The instrument head of a service cart needs a floor with front and rear walls. Datum: the floor's underside on the centreline; y points to the operator. End plates close it at x ±231.8. A lid slopes from z 73 at y 117 to z 151 at y −98. Four M6 bolts come up at x ±195, y 25 and 90. Cables and pipes in 20 mm grommets rise at (±210, 57), (−150, 57), (−150, 88) and (−80, 17). A valve block sits behind the front wall at z 35.2: hexagons of 22.2 mm across flats, 25.7 mm across corners, pass through at x ±28, hose unions at ±72, and M5 screws at (±51.5, 27.7) and (0, 42.7). A relay board has posts at x −110 and 40, y −83 and −3. A 35 W supply has M3 screws at (142.5, −50) and (197.5, −50). Hoses tug with about 100 N. Yearly: 2,000.

The floor carries the relay board and the supply, and the front wall the valve block. I make both and the rear wall one piece: a U of 1.21 mm DC01, laser-cut flat with every hole and folded twice. The holes then keep their places relative to each other, and changes need no tool.

The shell is 463.6 mm wide and 215 mm deep. Its front wall is 73 mm high and its rear wall 151 mm, which sets the lid's 20° slope.

Thin sheet can't hold M6 threads, so the four mounting holes are 8.7 mm for clinch nuts. The relay board's four holes are 4.2 mm for pressed standoffs.

Holes of 28 mm clear the valve hexagons by over 1 mm a side, so these seat on the block and not on the sheet. Three 5.5 mm holes spread the hose tug over the wall. Twenty slots, 40 × 3 mm, beside the valves let out the supply's heat.

CAD program (CadQuery, mm):

```python
"""Head shell."""

import math
import cadquery as cq

SIDES = (-1, 1)
SHEET = 1.21
BAR_T = 4.76
CLEAR = {2.5: 2.7, 3: 3.4, 4: 4.5, 5: 5.5, 6: 6.6, 8: 9, 12: 12.5}
CLINCH_HOLE = {3: 4.2, 4: 5.4, 5: 6.4, 6: 8.7}
STANDOFF_D = 4.2
TUBE_D = 31.75
TUBE_R = TUBE_D / 2
RAIL_Z = 268
RAIL_FRONT = 312
LEAN = 10
SLOPE = 20
KNEE_Z = 1062
KNEE_Y = RAIL_FRONT - (KNEE_Z - RAIL_Z) * math.tan(math.radians(LEAN))
CAB_TOP = 984
GROMMET_HOLE = 20
LOOM_X, VALVE_LOOM_X = 210, -150  # mains rise at x 210, the scale's cable at x -210
LINE_ROOF = (VALVE_LOOM_X, 88)
ROOF_GROMMETS = [(x, 57) for x in (-LOOM_X, VALVE_LOOM_X, LOOM_X)]
HEAD_X = 233
HEAD_REAR = -98
HEAD_FRONT = 117
HEAD_GAP = BAR_T
HANDLE_GAP = 3
HEAD_Z = CAB_TOP + HEAD_GAP
HEAD_SCREWS = [(s * 195, y) for s in SIDES for y in (25, 90)]
HEAD_VENT, HEAD_VENTS = (40, 3), [s * (120 + 8 * k) for s in SIDES for k in range(10)]  # for the power supply's heat and the buzzer


def head_top(y):
    """The head's sloping top, just under the handle."""
    return KNEE_Z + (KNEE_Y - y) * math.tan(math.radians(SLOPE)) - (TUBE_R + HANDLE_GAP) / math.cos(math.radians(SLOPE))


RELAY_AT = (-35, -43)
RELAY_BOARD = (160, 90)
SUPPLY_AT = (170, -50)
SUPPLY_HOLES = [(-27.5, 0), (27.5, 0)]


def corners(size, inset=5):
    return [(a * (size[0] / 2 - inset), b * (size[1] / 2 - inset)) for a in SIDES for b in SIDES]


RELAY_POSTS = [(RELAY_AT[0] + x, RELAY_AT[1] + y) for x, y in corners(RELAY_BOARD)]
SUPPLY_SCREWS = [(SUPPLY_AT[0] + x, SUPPLY_AT[1] + y) for x, y in SUPPLY_HOLES]
BLOCK_Z = 1024
HAND_X = 28
SERVICE_X = 72
BLOCK_SCREWS = [(-51.5, -7.5), (0, 7.5), (51.5, -7.5)]
BONNET_HOLE = 28
ELBOW_REACH = 17
COMMON_X = -188 + 36 * 3
ROOF_PIPES = [(COMMON_X, ELBOW_REACH), LINE_ROOF]

rear_top = head_top(HEAD_REAR + SHEET) - HEAD_Z
front_top = head_top(HEAD_FRONT) - HEAD_Z

# Folded sheet: a floor with a rear and a front wall
shell = (
    cq.Workplane("YZ")
    .polyline([
        (HEAD_REAR, rear_top),
        (HEAD_REAR, 0),
        (HEAD_FRONT, 0),
        (HEAD_FRONT, front_top),
        (HEAD_FRONT - SHEET, front_top),
        (HEAD_FRONT - SHEET, SHEET),
        (HEAD_REAR + SHEET, SHEET),
        (HEAD_REAR + SHEET, rear_top),
    ])
    .close()
    .extrude(HEAD_X - SHEET, both=True)
)
shell = shell.edges("|X").edges(">>Z[1]").fillet(SHEET)  # inside of the bends
shell = shell.edges("|X").edges("<Z").fillet(2 * SHEET)  # outside of the bends

# Floor holes
floor = cq.Workplane("XY")
holes = [(CLINCH_HOLE[6], HEAD_SCREWS), (GROMMET_HOLE, ROOF_GROMMETS + ROOF_PIPES),
         (STANDOFF_D, RELAY_POSTS), (CLEAR[3], SUPPLY_SCREWS)]
for d, places in holes:
    shell = shell.copyWorkplane(floor).pushPoints(places).circle(d / 2).cutBlind(SHEET)

# Front wall holes and vents, about the valve block's centre
front = cq.Workplane("XZ", origin=(0, HEAD_FRONT, BLOCK_Z - HEAD_Z))
front_holes = [(BONNET_HOLE, [(s * HAND_X, 0) for s in SIDES]), (CLEAR[5], BLOCK_SCREWS),
               (22, [(s * SERVICE_X, 0) for s in SIDES])]
for d, places in front_holes:
    shell = shell.copyWorkplane(front).pushPoints(places).circle(d / 2).cutBlind(SHEET)
shell = (
    shell.copyWorkplane(front)
    .pushPoints([(x, 0) for x in HEAD_VENTS])
    .slot2D(*HEAD_VENT, 90)
    .cutBlind(SHEET)
)

result = shell
```
